Upper case of a bench tube heater, 3,000 a year. Datum: centre line; y rearwards, z up from the bench; mm.
- Steel floor: 203.2 wide, y −128.3 to 139.4, underside z 12, rear panel up to z 77.
- Four M4 pillar studs at (±91, −57.6/89.4, 55.9), leaning 21° forward.
- Block 95×76, 105 °C, centred at y 17.5, top z 86. A seal round it, 116×97 up to z 76.5 and chamfered to 113×94 at z 78, presses a narrower lip, 109×90, up against z 82.
- Lid hinges: M3 screws at x ±54.2/±62.2, y 88.
- Control face, falling 21° forward from y −74, z 85. Down it: displays 50.3×19 at x −54/5, 24; keys below, 50.5; 6 mm shaft in a 7 mm bush at x 76, 50.5; lamps at x −85, 19/28.5. Their board lies 11.4 beneath, screws at x −72/−13/58, 60; −86, 39; 38, 16; 86, 30. A 202×66×0.2 film, centred 37 down, covers it, with a 13 mm hole round the shaft. Under the film, over displays and lamps, lies a 124×24×0.5 filter, centred at x −29, 24 down.

Mains inside; warm air must escape. Ethanol wipes. Carried by this part: 40 N.

The deck ends close to a 105 °C block and encloses mains, so I use flame-retardant PC, injection moulded with a 3 mm wall.

Pillars and controls both lie at 21°, so the mould opens that way. The nose can then tuck under by 20° and still have 1° of draft, and every boss draws. Only the vent, 67 holes of 2.5 mm in the right side, needs a slide.

The block's opening is 97.4×78.4, 1.2 mm clear all round, with a 0.6 mm chamfer to lead the block in. A rib under the deck fits round the seal and centres the opening.

Spills decide the rest. The hinge inserts sit in blind holes, 5.7 deep, with bosses below. The film lies flush in a 0.2 mm recess. A ring 1.5 high surrounds the shaft's hole. Under each key a dish 1 mm deep lets the film flex and then stops the finger.

The rear is open below z 75, where the floor's panel closes it behind a 2 mm lap.

The model, in FreeCAD:

```python
"""Housing. The hinges' inserts sit in blind holes, so that the deck stays closed."""

import math
import FreeCAD as App
import Part
from FreeCAD import Vector

DRAFT, ROOT_R = 1, 0.8
M4_CLEAR = 4.5


def tan(degrees):
    return math.tan(math.radians(degrees))


def pos(x, y, z):
    return App.Placement(Vector(x, y, z), App.Rotation())


def placed(shape, place):
    return shape.transformed(place.toMatrix())


WIDTH, REAR_Y, NOSE_Y, CREASE_Y = 210, 144, -148.5, -74
FOOT_H, DECK_Z = 12, 85
SLOPE, UNDERCUT = 21, 20
NOSE_R, CREASE_R, REAR_R, EDGE_R = 8, 15, 10, 2
WALL = 3
NOSE_Z = DECK_Z - (CREASE_Y - NOSE_Y) * tan(SLOPE)
VENT_Y, VENT_Z, VENT_D, VENT_PITCH, VENT_RINGS = -98, 43, 2.5, 5.5, (6, 14, 20, 26)
LIP_Z = 75  # below it the base's panel closes the rear
LEDGE_X, RIB_T, RIB_H = 55, 2, 5  # ribs that bear on the base's front edge
BOSS_D, PILOT_D, PILOT_L = 6.2, 2.5, 9
PILLAR_L = 40
PILLAR_STUD = 8
CASE_BOSS_D, CASE_INSERT_D = 9, 5
HINGE_BOSS_D, HINGE_BOSS_H, HINGE_INSERT_D, HINGE_INSERT_L, HINGE_HOLE_L, HINGE_CORE_D = 8.4, 4, 4, 5, 5.7, 2
SQUARE = App.Placement(Vector(0, 0, 0), App.Rotation(Vector(1, 0, 0), SLOPE))
PANEL = pos(0, CREASE_Y, DECK_Z) * SQUARE
PANEL_END = (NOSE_Y - CREASE_Y) / math.cos(math.radians(SLOPE))
OVERLAY_W, OVERLAY_L, OVERLAY_Y, OVERLAY_R = 202, 66, -37, 2
OVERLAY_T, BACKING_T = 0.125, 0.075
PANEL_SINK = OVERLAY_T + BACKING_T
DISPLAY_X = (-54, 5)
DISPLAY_Y = -24
WINDOWS = [(x, DISPLAY_Y) for x in DISPLAY_X]
LAMPS = [(-85, -19), (-85, -28.5)]
KEY_Y = -50.5
KEY_PLAY, DISH_D, DISH_H, BUTTON_HOLE = 0.2, 22, 1, 4.4  # the film flexes into a dish, which stops the finger
KEYS = [(x, KEY_Y) for x in DISPLAY_X]
KNOB_AT = (76, KEY_Y)
SHAFT_HOLE = 8
DAM_D = 12
DAM_H = 1.5
LED_HOLE = 4
FILTER_AT = (-29, DISPLAY_Y)
FILTER_W = 124
FILTER_L = 24
FILTER_SINK = 0.6
FILM_PLAY = 0.4
DISPLAY_W = 50.3
DISPLAY_L = 19
SWITCH_H = 11
CONTROL_TOP = -PANEL_SINK - KEY_PLAY - SWITCH_H
CONTROL_HOLES = [(-72, -60), (-13, -60), (58, -60), (-86, -39), (38, -16), (86, -30)]
BLOCK_W = 95
BLOCK_L = 76
BLOCK_Y = 17.5
BAY_W = BLOCK_W + 1
BAY_L = BLOCK_L + 1
DECK_GAP, DECK_LEAD = 1.2, 0.6  # keeps the deck off the hot block and leads it in
BASE_T = 2
BASE_Z = FOOT_H + BASE_T
BAY_H = 41
BAY_DRAFT = 2
FLARE = BAY_H * tan(BAY_DRAFT)
MOUTH_W = BAY_W + 2 * FLARE
MOUTH_L = BAY_L + 2 * FLARE
COLLAR_W = 8.5
FRAME_W, FRAME_L, FRAME_H, FRAME_PLAY = MOUTH_W + 2 * COLLAR_W, MOUTH_L + 2 * COLLAR_W, 6, 0.3  # a rib round the seal centres the deck on the block
LANCES = [(x, y) for y in (-55, 92) for x in (-91, 91)]
LANCE_HOLE = 13
TABS = [pos(x, y, FOOT_H + BASE_T / 2) * SQUARE for x, y in LANCES]
PILLARS = [tab * pos(0, LANCE_HOLE, BASE_T / 2 + PILLAR_L) for tab in TABS]
HINGE_Y = 75
LEAF_W, LID_LEAF_X, WASHER_T, END_PLAY = 16, 41, 1, 0.1
DECK_LEAF_X = LID_LEAF_X + LEAF_W + WASHER_T + 2 * END_PLAY
LEAF_SCREW_PITCH, LEAF_SCREW_Y = 8, 13
LEAF_SCREWS = [(s * LEAF_SCREW_PITCH / 2, LEAF_SCREW_Y) for s in (-1, 1)]
HINGE_SCREWS = [(s * DECK_LEAF_X + x, HINGE_Y + y) for s in (-1, 1) for x, y in LEAF_SCREWS]


def rectangle(width, length, radius=0, z=0):
    """A wire about the z axis, with round corners if radius is given."""
    x, y = width / 2 - radius, length / 2 - radius
    corners = [Vector(x, y, z), Vector(-x, y, z), Vector(-x, -y, z), Vector(x, -y, z)]
    if not radius:
        return Part.makePolygon(corners + corners[:1])
    arcs = [Part.makeCircle(radius, c, Vector(0, 0, 1), 90 * i, 90 * i + 90) for i, c in enumerate(corners)]
    edges = []
    for arc, following in zip(arcs, arcs[1:] + arcs[:1]):
        edges += [arc, Part.makeLine(arc.Vertexes[-1].Point, following.Vertexes[0].Point)]
    return Part.Wire(edges)


def tapered(width, length, radius, height, taper):
    """A rectangle drawn out along z, which narrows by taper degrees on each side."""
    out = -abs(height) * tan(taper)
    end = rectangle(width + 2 * out, length + 2 * out, radius + out if radius else 0, height)
    return Part.makeLoft([rectangle(width, length, radius), end], True, True)


def trapezoid(width, height, y, length):
    """A prism along y that stands on the foot's plane, with drafted sides."""
    low, high = width / 2, width / 2 - height * tan(DRAFT)
    points = [Vector(x, y, z) for x, z in ((-low, FOOT_H), (low, FOOT_H), (high, FOOT_H + height), (-high, FOOT_H + height))]
    return Part.Face(Part.makePolygon(points + points[:1])).extrude(Vector(0, length, 0))


def above(z):
    return Part.makeBox(2 * WIDTH, 2 * WIDTH, WIDTH, Vector(-WIDTH, -WIDTH, z))


def case(inset):
    """The housing's solid form, or at inset = WALL the room inside it, which opens to the rear."""
    low, lean = FOOT_H - 10, SLOPE + DRAFT if inset else DRAFT
    rear = REAR_Y - (DECK_Z - FOOT_H) * tan(DRAFT) - REAR_R * (tan(45 - DRAFT / 2) - tan(45 - lean / 2))
    corners = [
        (NOSE_Y, NOSE_Z, NOSE_R),
        (NOSE_Y + (NOSE_Z - low) * tan(UNDERCUT), low, inset),
        (rear + (DECK_Z - low) * tan(lean), low, inset),
        (rear, DECK_Z, REAR_R),
        (CREASE_Y, DECK_Z, CREASE_R),
    ]
    points = [Vector(-WIDTH, y, z) for y, z, _ in corners]
    bends = []  # start, middle and end of each corner
    for i, point in enumerate(points):
        u = (points[i - 1] - point).normalize()
        v = (points[(i + 1) % len(points)] - point).normalize()
        inward = (u + v) * (1 / u.cross(v).Length)
        corner = point + inward * inset
        radius = corners[i][2] - inset
        if radius > 0:
            reach = radius / math.tan(u.getAngle(v) / 2)
            middle = corner + inward * radius - (u + v).normalize() * radius
            bends.append((corner + u * reach, middle, corner + v * reach))
        else:
            bends.append((corner, None, corner))
    edges = []
    for i, (start, middle, end) in enumerate(bends):
        edges.append(Part.makeLine(bends[i - 1][2], start))
        if middle:
            edges.append(Part.Arc(start, middle, end).toShape())
    side = Part.Face(Part.Wire(edges))
    form = side.extrude(Vector(2 * WIDTH, 0, 0)).common(trapezoid(WIDTH - 2 * inset, DECK_Z, -WIDTH, 2 * WIDTH))
    sides = sorted(form.Faces, key=lambda f: f.CenterOfMass.x)
    return form.makeFillet(max(EDGE_R - inset, 1), [e for f in (sides[0], sides[-1]) for e in f.Edges if e.CenterOfMass.z > FOOT_H + 1])


def drilled(d, depth):
    """A blind hole down from the origin, depth to its shoulder, with a 140 degree point."""
    point = d / 2 / tan(70)
    hole = Part.makeCylinder(d / 2, depth, Vector(0, 0, -depth))
    return hole.fuse(Part.makeCone(0, d / 2, point, Vector(0, 0, -depth - point)))


def housing_moulding():
    """Moulded square to the panel, so that the undercut nose draws: all bosses and ribs, and all openings but the vent, lie that way."""
    under, middle = DECK_Z - WALL, case(WALL / 2)
    seats = [PANEL * pos(x, y, CONTROL_TOP) for x, y in CONTROL_HOLES]
    hinges = [pos(x, y, under - 1) * SQUARE * pos(0, 0, -HINGE_BOSS_H) for x, y in HINGE_SCREWS]

    ribs = [placed(tapered(RIB_T, 2 * (WALL + RIB_H), 0, -NOSE_Z, DRAFT / 2), PANEL * pos(x, PANEL_END, 0)) for x in (-LEDGE_X, LEDGE_X)]
    for top in PILLARS:  # each case boss is tied to the wall
        rib = tapered(CASE_BOSS_D + 2, 0.75 * RIB_T, 0, PILLAR_L, -DRAFT / 2)
        ribs.append(placed(rib, top * pos(math.copysign(CASE_BOSS_D, top.Base.x), 0, 1)))
    ribs = ribs[0].multiFuse(ribs[1:]).common(above(BASE_Z)).common(middle)

    frame_at = pos(0, BLOCK_Y, under - FRAME_H) * SQUARE * pos(0, 0, -FRAME_L / 2 * math.sin(math.radians(SLOPE)))
    outer, inner = [
        placed(tapered(FRAME_W + 2 * out, FRAME_L * math.cos(math.radians(SLOPE)) + 2 * out, COLLAR_W + out, FRAME_L / 2, taper), frame_at)
        for out, taper in ((FRAME_PLAY + RIB_T, -DRAFT / 2), (FRAME_PLAY, DRAFT / 2))
    ]
    frame = outer.cut(inner).common(above(under - FRAME_H))

    bosses = []
    for places, d, high in ((seats, BOSS_D, -CONTROL_TOP), (PILLARS, CASE_BOSS_D, PILLAR_L), (hinges, HINGE_BOSS_D, 2 * HINGE_BOSS_H + 1)):
        bosses += [placed(Part.makeCone(d / 2, d / 2 + high * tan(DRAFT), high), place) for place in places]
    bosses = bosses[0].multiFuse(bosses[1:])
    bosses = bosses.cut([placed(Part.makeCylinder(CASE_INSERT_D / 2, PILLAR_STUD + 1), top) for top in PILLARS])
    bosses = bosses.cut([placed(Part.makeCone(M4_CLEAR / 2, M4_CLEAR / 2 - PILLAR_L * tan(DRAFT), PILLAR_L), top) for top in PILLARS])
    bosses = bosses.fuse(frame).common(middle)

    housing = case(0).cut(case(WALL))
    # the rear opening
    housing = housing.cut(trapezoid(WIDTH - 2 * WALL, LIP_Z - FOOT_H, REAR_Y - 2 * WALL, 2 * WALL))
    housing = housing.fuse(bosses).removeSplitter()
    roots = [(PANEL * pos(x, y, -WALL)).Base for x, y in CONTROL_HOLES]
    housing = housing.makeFillet(ROOT_R, [e for e in housing.Edges if any((e.CenterOfMass - root).Length < 0.01 for root in roots)])
    housing = housing.fuse(ribs).removeSplitter()
    housing = housing.cut([placed(Part.makeCylinder(PILOT_D / 2, PILOT_L), seat) for seat in seats])
    cores = [pos(x, y, DECK_Z - HINGE_INSERT_L / 2) * SQUARE * pos(0, 0, -HINGE_CORE_D) for x, y in HINGE_SCREWS]  # cored for the drill
    housing = housing.cut([placed(Part.makeCylinder(HINGE_CORE_D / 2, 2 * WALL), core) for core in cores])

    # The block's opening, with its lead-in
    sections = []
    for down in (0, WALL - DECK_LEAD):
        back = down * tan(SLOPE)
        section = rectangle(BLOCK_W + 2 * (DECK_GAP + down * tan(DRAFT)), BLOCK_L + 2 * (DECK_GAP + down * tan(DRAFT)) + back, DECK_GAP)
        sections.append(placed(section, pos(0, BLOCK_Y + back / 2, DECK_Z - DECK_LEAD - down)))
    housing = housing.cut(Part.makeLoft(sections, True))
    lead = tapered(BLOCK_W + 2 * DECK_GAP, BLOCK_L + 2 * DECK_GAP, DECK_GAP, DECK_LEAD, -45)
    housing = housing.cut(placed(lead, pos(0, BLOCK_Y, DECK_Z - DECK_LEAD)))

    # Recesses for overlay and filter, and a dish under each key
    for (x, y), width, length, depth in (((0, OVERLAY_Y), OVERLAY_W, OVERLAY_L, PANEL_SINK), (FILTER_AT, FILTER_W, FILTER_L, PANEL_SINK + FILTER_SINK)):
        recess = Part.Face(rectangle(width + 2 * FILM_PLAY, length + 2 * FILM_PLAY, OVERLAY_R)).extrude(Vector(0, 0, -depth))
        housing = housing.cut(placed(recess, PANEL * pos(x, y, 0)))
    dish = Part.makeCone(DISH_D / 2 - DISH_H, DISH_D / 2, DISH_H)
    housing = housing.cut([placed(dish, PANEL * pos(x, y, -PANEL_SINK - DISH_H)) for x, y in KEYS])

    # A dam under the knob keeps spills out of the shaft's hole
    dam = Part.makeCone(DAM_D / 2, DAM_D / 2 - DAM_H * tan(DRAFT), DAM_H)
    housing = housing.fuse(placed(dam, PANEL * pos(*KNOB_AT, -PANEL_SINK))).removeSplitter()

    # Openings in the panel
    depth = DAM_H + WALL + 1
    window = tapered(DISPLAY_W + 0.8, DISPLAY_L + 0.8, 0.5, -depth, -DRAFT)
    openings = [placed(window, PANEL * pos(x, y, DAM_H)) for x, y in WINDOWS]
    for places, d in ((LAMPS, LED_HOLE), (KEYS, BUTTON_HOLE), ([KNOB_AT], SHAFT_HOLE)):
        hole = Part.makeCone(d / 2 + depth * tan(DRAFT), d / 2, depth)
        openings += [placed(hole, PANEL * pos(x, y, DAM_H - depth)) for x, y in places]
    housing = housing.cut(openings)

    # Vent
    vents = [(VENT_Y, VENT_Z)]
    for ring, count in enumerate(VENT_RINGS, 1):
        for i in range(count):
            angle = math.radians(90 + i * 360 / count)
            vents.append((VENT_Y + ring * VENT_PITCH * math.cos(angle), VENT_Z + ring * VENT_PITCH * math.sin(angle)))
    return housing.cut([Part.makeCylinder(VENT_D / 2, WALL + 2, Vector(WIDTH / 2 - WALL - 2, y, z), Vector(1, 0, 0)) for y, z in vents])


housing = housing_moulding()
housing = housing.cut([placed(drilled(HINGE_INSERT_D, HINGE_HOLE_L), pos(x, y, DECK_Z)) for x, y in HINGE_SCREWS])

result = housing.removeSplitter()
Part.show(result)
```
